Carries everything that turns in a 3,000 rpm servo motor. Sizes in mm, z rearward from the mounting face.

- Coupling: 24 k6, z = −50 to 0, M8 centre thread
- Seal lip for a 30 shaft: z = 5 to 12
- Front bearing, bore 30: z = 17 to 33, fixed both ways, pushed on from the front
- Magnet rotor, bore 36: z = 79 to 191, held by shrinking
- Brake hub, bore 28, 8 keyway: z = 265.5 to 289.5
- Rear bearing, bore 20: z = 290 to 304
- Sensor hub, bore 12, 4 keyway: z = 314 to 338, then an M12 × 1 nut, 6 thick
- Encoder, bore 10: z = 358 to 384

Both keyways must line up. Loads: 800 N radial at z = −25; 7.5 N m driving, 9 N m braking. Quantity: 3,000 a year.

The neighbours load from both ends, so the diameters fall both ways from a 40 mm collar between z = 33 and 79. The collar stops the front bearing on one side and the rotor on the other.

C45 steel is turned, both keyways are milled in line, and the seats are ground. Relief grooves 2 mm wide and 0.2 mm deep let the wheel run out. The highest nominal bending stress is in the coupling end's relief: 800 N × 25 mm on 23.6 mm diameter gives 15.5 MPa, so the fits set the sizes and not strength.

The seal track is induction hardened to 55 HRC against lip wear. It is 29.9 mm across, 0.1 mm under the bearing's bore, so the bearing passes without scoring it. A circlip groove at z = 15.4 to 17 holds the bearing from the front.

The rotor seat is 36.05 mm for a 0.05 mm shrink. Lead-ins on the steps start each part squarely.

The part in OpenSCAD (millimetres):

```openscad
// Shaft.

$fn = 96;
EPS = 0.01;  // overlap of the cutters

BOSS_FACE = 5;
SEAL_W = 7;
FRONT_BORE = 30;  // 6206
FRONT_W = 16;
FRONT_BEARING_AT = 17;
FRONT_BEARING_END = FRONT_BEARING_AT + FRONT_W;
SHEET = 0.5;
SHEETS = 200;
STACK_AT = 85;
STACK = SHEET * SHEETS;
STACK_END = STACK_AT + STACK;
SLEEVE_BORE = 36;
ROTOR_SHRINK = 0.05;
END_PLATE_T = 6;
BRAKE_BORE = 28;
BRAKE_HUB_AT = 265.5;
BRAKE_HUB_L = 24;
// Keys: wide, high, long, deep, seat, middle
KEY = [8, 7, 20, 4, BRAKE_BORE, BRAKE_HUB_AT + BRAKE_HUB_L / 2];  // DIN 6885 A
REAR_BORE = 20;  // 6204
REAR_BEARING_AT = 290;
TACHO_HUB_AT = 314;
TACHO_HUB_END = 338;
TACHO_HUB_BORE = 12;
TACHO_KEY = [4, 4, 10, 2.5, TACHO_HUB_BORE, 324];  // DIN 6885 A
NUT_T = 6;
ENCODER_BORE = 10;
END_D = 24;
END_L = 50;
CENTRE_D = 12;
CENTRE_TAP = 19;
CENTRE_DEEP = 25;
CLIP_D = 28.6;
CLIP_SLOT = 1.6;
TRACK_D = FRONT_BORE - 0.1;  // h11: the bearing passes the seal's track without touching
SHAFT_STEPS = [  // diameter, and where it ends
    [END_D + 0.01, 0],
    [TRACK_D, BOSS_FACE + SEAL_W + 1],
    [FRONT_BORE + 0.01, FRONT_BEARING_END],
    [40, STACK_AT - END_PLATE_T],
    [SLEEVE_BORE + ROTOR_SHRINK, STACK_END + END_PLATE_T],
    [32, BRAKE_HUB_AT],
    [BRAKE_BORE + 0.02, REAR_BEARING_AT],
    [REAR_BORE + 0.01, TACHO_HUB_AT],
    [TACHO_HUB_BORE - 0.02, TACHO_HUB_END - 3],
    [TACHO_HUB_BORE - 0.02, TACHO_HUB_END + NUT_T + 2],
    [ENCODER_BORE - 0.03, 384]
];
KEY_GRIP = 0.02;  // the keyways are P9
// which of the steps
COLLAR = 3;
THREADED = 9;
GROUND = [0, 1, 2, 4, 6, 7, 8, 10];

function lean(height, angle) = height * tan(angle);

// A body of revolution about z through corners [r, z].
module turned(corners) {
    rotate_extrude() polygon(corners);
}

module make_ring(outside, bore, width) {
    linear_extrude(width) difference() {
        circle(d = outside);
        circle(d = bore);
    }
}

// The shaft's outline from the drive end, with a lead-in on each step.
function shaft_corners() =
    let (
        sizes = [0, for (step = SHAFT_STEPS) step[0], 0],
        corners = [
            for (k = [0 : len(SHAFT_STEPS) - 1])
                let (
                    start = STARTS[k],
                    end = SHAFT_STEPS[k][1],
                    r = SHAFT_STEPS[k][0] / 2,
                    edge = k <= COLLAR ? min(1, r - sizes[k] / 2) : min(0.5, r - sizes[k + 2] / 2)
                )
                each (k <= COLLAR
                    ? [[r - edge, start], [r, start + edge * (k == 1 || k == 2 ? 2 : 1)], [r, end]]
                    : [[r, start], [r, end - edge], [r - edge, end]])
        ]
    )
    // steps that meet at the same corner share it
    [for (i = [0 : len(corners) - 1])
        if (i == 0 || norm(corners[i] - corners[max(i - 1, 0)]) > EPS) corners[i]];

// The ends reach EPS further, so that the brake's keyway opens into the relief beside it.
module keyway(key) {
    wide = key[0] - KEY_GRIP;
    high = key[1];
    long = key[2];
    deep = key[3];
    seat = key[4];
    middle = key[5];

    translate([0, seat / 2 - deep, middle])
        rotate([-90, 0, 0])
            linear_extrude(high)
                hull()
                    for (side = [-1, 1])
                        translate([0, side * ((long - wide) / 2 + EPS)]) circle(d = wide);
}

STARTS = [-END_L, for (step = SHAFT_STEPS) step[1]];
// for the grinding wheel, and for the threading tool
RELIEF_W = 2;
RELIEF_DEEP = 0.2;
THREAD_RELIEF = 0.8;
// Reliefs: floor radius, start
FRONT_RELIEFS = [for (k = [0, 2]) [SHAFT_STEPS[k][0] / 2 - RELIEF_DEEP, STARTS[k + 1] - RELIEF_W]];
REAR_RELIEFS = [
    for (k = GROUND) if (k > COLLAR) [SHAFT_STEPS[k][0] / 2 - RELIEF_DEEP, STARTS[k]],
    [TACHO_HUB_BORE / 2 - THREAD_RELIEF, STARTS[THREADED] - RELIEF_W]
];
TAIL = STARTS[len(STARTS) - 1];
TAIL_CENTRE_D = 4;

sink = (CENTRE_D - 8) / 2 / lean(1, 30);

module shaft() {
    difference() {
        turned(concat(
            [[0, -END_L]],
            shaft_corners(),
            [[TAIL_CENTRE_D / 2, TAIL], [0, TAIL - TAIL_CENTRE_D / 2 / lean(1, 30)]]
        ));

        turned([
            [0, -END_L - EPS], [CENTRE_D / 2, -END_L - EPS], [CENTRE_D / 2, -END_L],
            [4, sink - END_L], [4, CENTRE_TAP - END_L], [3.4, CENTRE_TAP - END_L],
            [3.4, CENTRE_DEEP - END_L], [0, CENTRE_DEEP - END_L + lean(3.4, 31)]
        ]);

        translate([0, 0, FRONT_BEARING_AT - CLIP_SLOT])
            make_ring(CLIP_D + 4, CLIP_D, CLIP_SLOT);

        for (relief = concat(FRONT_RELIEFS, REAR_RELIEFS))
            translate([0, 0, relief[1]])
                make_ring(2 * relief[0] + 4, 2 * relief[0], RELIEF_W);

        for (key = [KEY, TACHO_KEY])
            keyway(key);
    }
}

shaft();
```
